At the outer end of each of an aircraft's two spine tubes, a rotor boom comes off by hand. This part ends the tube and receives the boom. Datum: centre of the joint face; x along the boom, y toward the tube, z up; mm.

- Carbon tube, 55 diameter, ends at y = 10.
- The boom's flat face, 59 diameter with a bar 124 x 29 across it along x, bears at y = 0. Dowels of 5 and 6 at x = 36 and -36 locate it, each held 12 deep.
- At x = ±49, two clamps turn on 4 mm pins along x: an 8 wide strap at y = -9, z = -25, and a link with cheeks 10.2 apart at y = -8, z = 27.5. Each pin takes up to 450 N.
- A floating connector passes through the centre: nose 18 x 9, flange 36 x 14 x 3 on a gasket squeezed to 1, two M3 shoulder screws at x = ±13.5 with shoulders 4 x 4 and heads 2 high, which must stay below the face. It needs 0.5 play.
- Loads: 196 N lift, 43 N m twist about y, 32 N m about x.
- Outdoors, low mass, 200 a year.

Twist and bending must reach a thin tube. I bond the tube into a socket 33 mm deep. 43 N m over that bond is about 0.3 MPa and 32 N m about 0.4, so the socket wall can be 1.9 mm. A pad on top takes two M3 screws into the tube as well, with a window between them.

The part is milled from one block of 6061-T6, so face, dowel holes and clamp pivots keep their places. The dowels sit in bosses 14 mm long, because the 6 mm flange alone could not hold them 12 mm deep.

Behind the face the floor is 10 mm thick only under the tube's edge and in a band around the connector. Elsewhere it is pocketed to 3 mm to save weight. Each strap pivots between two cheeks, and each link straddles a 10 mm lug. The connector's pocket is 0.6 mm larger all round, which leaves its float.

CAD program (CadQuery, mm):

```python
"""Tee. The origin lies on the boom's axis: the joint face is at y = 21 here, so take 21 off y for the brief's datum."""

from math import acos, atan2, cos, hypot, sin
import cadquery as cq

GLUE = 0.2  # on the diameter of bonded seats
LEAD_IN = 0.4
PIN_D, DOWEL_GRIP = 4, 0.03  # reamed H7, the play comes off the pin; dowels' holes take the undersize reamer
CLAMP_GRIP = 14.4
FLOAT = 0.5
SPINE_D = 55
FACE_Y, TEE_WALL, TEE_FLANGE_T, TEE_FLANGE_H, TEE_D, TEE_END_Y = 21, 3, 6, 24, 59, 64
TEE_FLOOR, TEE_BAND, TEE_LEDGE, PLUG_POCKET = 10, 23, 2.6, 6.2  # the floor is thick only under the tube's end and round the plug
TEE_PAD_W, TEE_PAD_Z, TEE_SCREW_YS, TEE_WINDOW_X, TEE_WINDOW_YS = 12, 31.5, (36, 57), 20, (41.5, 51.5)
DOWEL_X = 36
DOWEL_DS = (5, 6)
DOWEL_SEAT = 12
DOWEL_BOSS_R = 5.7
DOWEL_BOSS_L = 14
NOSE_SIZE = (18, 9)
PLUG_FLANGE = (36, 14)
PLUG_SCREW_X = 13.5
CLAMP_X = 49
STRAP_W = 8
LEVER_W = 10
LUG_R = 4.5
STRAP_PIN = (12, -25)
LINK_PIN = (13, 27.5)
BOTH = (1, -1)


def at_y(y):
    """The XZ plane at y; it extrudes toward -y."""
    return cq.Workplane("XZ", origin=(0, y, 0))


def seat(d, depth, at, way=1):
    """A bore with its lead-in."""
    return (
        cq.Workplane("XY", origin=at)
        .polyline([
            (0, 0),
            (d / 2 + LEAD_IN, 0),
            (d / 2, way * LEAD_IN),
            (d / 2, way * depth),
            (0, way * depth),
        ])
        .close()
        .revolve(360, (0, 0, 0), (0, 1, 0))
    )


def tangent(point, r):
    """Where a line from the point touches the circle."""
    angle = atan2(point[1], point[0]) - acos(r / hypot(*point))
    return r * cos(angle), r * sin(angle)


POST_ZS = (STRAP_PIN[1] - LUG_R, LINK_PIN[1] + LUG_R)
DOWELS = [(s * DOWEL_X, d) for s, d in zip(BOTH, DOWEL_DS)]


def keyed(more=0):
    """The boom connector's section, round at one end only; more grows it."""
    (w, h), r = NOSE_SIZE, 2
    left, right = -w / 2 - more, (w - h) / 2
    return (
        at_y(FACE_Y)
        .center((left + right) / 2, 0)
        .rect(right - left, h + 2 * more)
        .extrude(-TEE_FLOOR)
        .edges("|Y and <X")
        .fillet(r + more)
        .union(at_y(FACE_Y).center(right, 0).circle(h / 2 + more).extrude(-TEE_FLOOR))
    )


def plug_flange(more=0):
    return (
        at_y(FACE_Y)
        .rect(PLUG_FLANGE[0] + 2 * more, PLUG_FLANGE[1] + 2 * more)
        .extrude(-PLUG_POCKET)
        .edges("|Y")
        .fillet(3.5 + more)
    )


def tee_window():
    """The window across the tee's top."""
    return (
        cq.Workplane("XY", origin=(0, sum(TEE_WINDOW_YS) / 2, 0))
        .rect(2 * TEE_WINDOW_X, TEE_WINDOW_YS[1] - TEE_WINDOW_YS[0])
        .extrude(TEE_PAD_Z)
        .edges("|Z")
        .fillet(4.9)
    )


back, r, h = FACE_Y + TEE_FLANGE_T, TEE_D / 2, TEE_FLANGE_H / 2
far = CLAMP_X + CLAMP_GRIP / 2

pad = (TEE_PAD_W / 2, TEE_PAD_Z)
touch = tangent(pad, r)
tee = (
    at_y(TEE_END_Y)
    .moveTo(*touch)
    .lineTo(*pad)
    .lineTo(-pad[0], pad[1])
    .lineTo(-touch[0], touch[1])
    .threePointArc((0, -r), touch)
    .close()
    .extrude(TEE_END_Y - FACE_Y)
)

posts = (
    at_y(back)
    .pushPoints([(s * CLAMP_X, sum(POST_ZS) / 2) for s in BOTH])
    .rect(CLAMP_GRIP, POST_ZS[1] - POST_ZS[0])
    .extrude(TEE_FLANGE_T)
)
flange = (
    at_y(back)
    .circle(r)
    .extrude(TEE_FLANGE_T)
    .union(at_y(back).rect(2 * far, 2 * h).extrude(TEE_FLANGE_T))
    .union(posts)
    .edges("|Y")
    .edges(cq.selectors.BoxSelector((-CLAMP_X, 0, -h - 1), (CLAMP_X, TEE_END_Y, h + 1)))
    .fillet(4.2)
)

boss_y = FACE_Y + DOWEL_BOSS_L
boss_l = DOWEL_BOSS_L - TEE_FLANGE_T
bosses = (
    at_y(boss_y)
    .circle(r)
    .extrude(boss_l)
    .union(at_y(boss_y).slot2D(2 * (DOWEL_X + DOWEL_BOSS_R), 2 * DOWEL_BOSS_R).extrude(boss_l))
    .edges("|Y")
    .edges(cq.selectors.BoxSelector((-r - 1, 0, -r), (r + 1, TEE_END_Y, r)))
    .fillet(4.2)
)
tee = tee.union(flange).union(bosses)

lever_lugs = (
    at_y(FACE_Y)
    .pushPoints([(s * CLAMP_X, LINK_PIN[1]) for s in BOTH])
    .rect(LEVER_W, 2 * LUG_R)
    .extrude(FACE_Y - LINK_PIN[0] + LUG_R)
)
inner, outer = STRAP_W / 2 + 0.1, CLAMP_GRIP / 2
strap_lugs = (
    at_y(FACE_Y)
    .pushPoints([(s * CLAMP_X + t * (inner + outer) / 2, STRAP_PIN[1]) for s in BOTH for t in BOTH])
    .rect(outer - inner, 2 * LUG_R)
    .extrude(FACE_Y - STRAP_PIN[0] + LUG_R)
)
pins = cq.Workplane("YZ").pushPoints([LINK_PIN, STRAP_PIN]).circle(PIN_D / 2).extrude(far, both=True)
plug_screws = (
    at_y(FACE_Y)
    .pushPoints([(s * PLUG_SCREW_X, 0) for s in BOTH])
    .circle(3 / 2)
    .extrude(-TEE_FLOOR)
)
tee = tee.union(lever_lugs).union(strap_lugs).cut(pins).cut(plug_screws)

for x, d in DOWELS:
    tee = tee.cut(seat(d - DOWEL_GRIP, DOWEL_SEAT, (x, FACE_Y, 0)))
    tee = tee.cut(at_y(FACE_Y).center(x, 0).circle((d - 0.2) / 2).extrude(-DOWEL_BOSS_L))

tee = tee.cut(seat(SPINE_D + GLUE, TEE_END_Y - FACE_Y - TEE_FLOOR, (0, TEE_END_Y, 0), -1))

pocket_y, pocket_l = FACE_Y + TEE_FLOOR, TEE_FLOOR - TEE_WALL
pockets = (
    at_y(pocket_y)
    .circle((SPINE_D + GLUE) / 2 - TEE_LEDGE)
    .extrude(pocket_l)
    .cut(at_y(pocket_y).rect(SPINE_D, TEE_BAND).extrude(pocket_l))
    .edges("|Y")
    .fillet(5)
)
screws = (
    cq.Workplane("XY", origin=(0, 0, TEE_PAD_Z))
    .pushPoints([(0, y) for y in TEE_SCREW_YS])
    .circle(3 / 2)
    .extrude(-6)
)
tee = (
    tee.cut(pockets)
    .cut(plug_flange(FLOAT + 0.1))
    .cut(keyed(FLOAT + 0.1))
    .cut(tee_window())
    .cut(screws)
)

result = tee
```
